Inside a robot's elbow, a small motor hangs on a plate that is screwed to a rib of the housing. A removable piece goes between plate and rib. With it and the cable-tie bracket at the elbow's opening out, the motor can drop back and be tilted out through the cover.

- Gap between rib and plate: 8 mm.
- Two M4 screws, 24 mm apart, pass through plate and piece into the rib.
- The rib is 11 mm wide. The plate's foot is 13 mm wide and has slots, so that it can slide 3 mm to tension a belt while the piece stays put.
- About 14 W of motor heat, by estimate, must reach the housing this way. Thermal paste is allowed.
- The piece is pushed in sideways, by hand, through the elbow's opening.
- 400 a year.

This is a heat path as much as a distance piece, so it is solid aluminium. Over the rib's contact area of about 330 mm², 8 mm of 5052 adds 0.008/(138 × 0.00033) = 0.18 K/W, or 2.5 K at 14 W. Mild steel would add nearly 7 K.

The shape is a plain bar with round ends, 37 × 13 × 8 mm. It matches the plate's foot and covers the rib's width, and the round ends slip in without catching.

The holes are 4.2 mm, closer than usual for M4. The plate's slots let the motor slide, so the screws alone must hold this piece in place.

It is laser-cut from 8 mm sheet, drilled in a jig and tumbled, so that no burr holds the faces apart. It is left bare, since paint would hinder the heat.

The model, in build123d:

```python
"""Motor spacer. Bedded in thermal paste under the J4 motor plate. With it and the tie bracket out, the motor has room to tilt and leave through the elbow's cover. The origin is on the motor's axis, at the plate's face, with z toward the rib."""

import math
from collections import namedtuple
from build123d import *

LEFT, RIGHT = 1, -1
SIDES = (LEFT, RIGHT)
LEAD = 0.5
PITCH = {3: 0.5, 4: 0.7, 5: 0.8, 6: 1, 8: 1.25, 10: 1}  # M10 is the fine thread of the fittings
FOOT = 200
RAIL_X = 38
MOTOR_SPACER = (13, 8, 4.2)
GLAND_W = 1.5
CENTRE = [(0, 0)]


def polar(r, degrees):
    return r * math.cos(math.radians(degrees)), r * math.sin(math.radians(degrees))


def both(*points):
    """Points and their images across the x axis."""
    return [(x, side * y) for x, y in points for side in (SIDES if y else (1,))]


def outline(rounds, inset=0):
    """The face that tangents and arcs enclose round circles (x, y, r), anticlockwise; a negative r is a hollow."""
    rounds = [(x, y, r - inset) for x, y, r in rounds]
    pairs = list(zip(rounds, rounds[1:] + rounds[:1]))
    normals = [math.degrees(math.atan2(b[1] - a[1], b[0] - a[0]) - math.acos((a[2] - b[2]) / math.dist(a[:2], b[:2]))) for a, b in pairs]
    on = lambda c, angle: Vector(c[:2]) + Vector(polar(c[2], angle))
    with BuildSketch() as sketch:
        with BuildLine():
            for k, (a, b) in enumerate(pairs):
                come, go = normals[k - 1], normals[k]
                turn = (go - come) % 360 if a[2] > 0 else -((come - go) % 360)
                ThreePointArc(on(a, come), on(a, come + turn / 2), on(a, go))
                Line(on(a, go), on(b, go))
        make_face()
    return sketch.sketch


def panel(length, width, r, at=(0, 0)):
    with BuildSketch() as sketch:
        with Locations(at):
            RectangleRounded(length, width, r) if r else Rectangle(length, width)
    return sketch.sketch


def discs(d, points=CENTRE):
    with BuildSketch() as sketch:
        with Locations(*points):
            Circle(d / 2)
    return sketch.sketch


def obround(a, b, width):
    return outline([(*a, width / 2), (*b, width / 2)])


def arc_slot(r, start, end, width):
    """A slot with round ends along a circle; a whole turn makes a ring."""
    if end - start == 360:
        return discs(2 * r + width) - discs(2 * r - width)
    with BuildSketch() as sketch:
        with BuildLine(mode=Mode.PRIVATE) as middle:
            CenterArc((0, 0), r, start, end - start)
        SlotArc(middle.edge(), width)
    return sketch.sketch


def polygon(points):
    area = sum(a[0] * b[1] - a[1] * b[0] for a, b in zip(points, points[1:] + points[:1]))
    with BuildSketch() as sketch:
        Polygon(*(points if area > 0 else points[::-1]), align=None)
    return sketch.sketch


def pad(plane, sketch, start, end, taper=0, mode=Mode.ADD):
    """Extrudes a sketch from one height over a plane to another, narrowing by the taper."""
    for face in (plane.offset(start) * sketch).faces():
        extrude(face if end > start else -face, abs(end - start), taper=taper, mode=mode)


def pocket(plane, sketch, start, end, taper=0):
    pad(plane, sketch, start, end, taper, Mode.SUBTRACT)


def turn(section, plane=Plane.XY, mode=Mode.ADD):
    """Revolves a section of (radius, height) points about the plane's normal."""
    revolve(plane.location * (Plane.XZ * polygon(section)), Axis(plane.origin, plane.z_dir), mode=mode)


def stepped(outside, inside=(), lead=LEAD):
    """Section of a turned piece. Each list runs start, diameter, height, diameter, ... end; every outer corner gets the lead-in."""
    chain = lambda s: [(s[k] / 2, s[k + j]) for k in range(1, len(s), 2) for j in (-1, 1)]
    sharp = chain(outside) + chain(inside or (outside[0], 0, outside[-1]))[::-1]
    section = []
    for a, b, c in zip(sharp[-1:] + sharp, sharp, sharp[1:] + sharp[:1]):
        come, go = Vector(b) - Vector(a), Vector(c) - Vector(b)
        if lead and b[0] and come.cross(go).Z > 0 and min(come.length, go.length) > 2.5 * lead:
            section += [(p.X, p.Y) for p in (Vector(b) - come.normalized() * lead, Vector(b) + go.normalized() * lead)]
        else:
            section.append(b)
    return section


Cut = namedtuple("Cut", "name kind plane points d depth over cored through lead", defaults=(0, 0, False, LEAD))


def machine(cuts):
    """Takes the machined features out of the part that is being built."""
    for cut in cuts:
        top = cut.over + 0.5 * bool(cut.over)
        if cut.kind == "face":
            pocket(cut.plane, panel(*cut.d, 0, cut.points[0]), 0, top)
        elif cut.kind == "groove":
            turn(stepped((-cut.depth, cut.d + GLAND_W, 0), (-cut.depth, cut.d - GLAND_W, 0), 0), cut.plane, Mode.SUBTRACT)
        elif cut.kind == "slot":
            for a, b in cut.points:
                pocket(cut.plane, obround(a, b, cut.d), -cut.depth, top)
        elif cut.kind == "arc":
            pocket(cut.plane, arc_slot(*cut.points[0], cut.d), -cut.depth, top)
        elif cut.kind == "lands":
            pocket(cut.plane, discs(3 * FOOT) - discs(cut.d, cut.points), -cut.depth, top)
        elif cut.kind == "chamfer":
            turn([(0, 0), (cut.d / 2 + cut.lead, 0), (cut.d / 2, -cut.lead), (0, -cut.lead)], cut.plane, Mode.SUBTRACT)
        else:
            r, floor = cut.d / 2, -cut.depth
            section = [(r + cut.lead, top), (r, -cut.lead)] if cut.kind == "bore" and cut.lead else [(r, top)]
            section.append((r, floor))
            core = cut.cored / 2 * (cut.kind == "boss")
            if cut.kind == "tap" and not cut.through:
                r -= PITCH[cut.d] / 2
                section += [(r, floor), (r, floor := floor - 2 * PITCH[cut.d])]
            if cut.kind == "ream" and not cut.through:
                section += [(r - 0.1, floor), (r - 0.1, floor := floor - 1)]
            with BuildPart(mode=Mode.PRIVATE) as tool:
                turn([(core, top), *section, (core, floor)])
            add([tool.part.moved(cut.plane.location * Pos(*point)) for point in cut.points], mode=Mode.SUBTRACT)


def level(z, x=0):
    return Plane((x, 0, z), (1, 0, 0), (0, 0, 1))


EARS = {"J1": both((-42, RAIL_X), (-26, RAIL_X)), "J3": both((-47, 25), (-26, 25)), "J4": [(-46, 26), (-22, 26)], "J5": both((0, 31)), "J6": both((0, 31))}


def motor_spacer_flat():
    return obround(*EARS["J4"], MOTOR_SPACER[0])


def motor_spacer_cuts():
    return [Cut("screws", "drill", level(MOTOR_SPACER[1]), EARS["J4"], MOTOR_SPACER[2], MOTOR_SPACER[1], through=True)]


sketch = motor_spacer_flat()
thickness = MOTOR_SPACER[1]
cuts = motor_spacer_cuts()

with BuildPart() as part:
    extrude(sketch, thickness, dir=(0, 0, 1))
    machine(cuts)

result = part.part
```
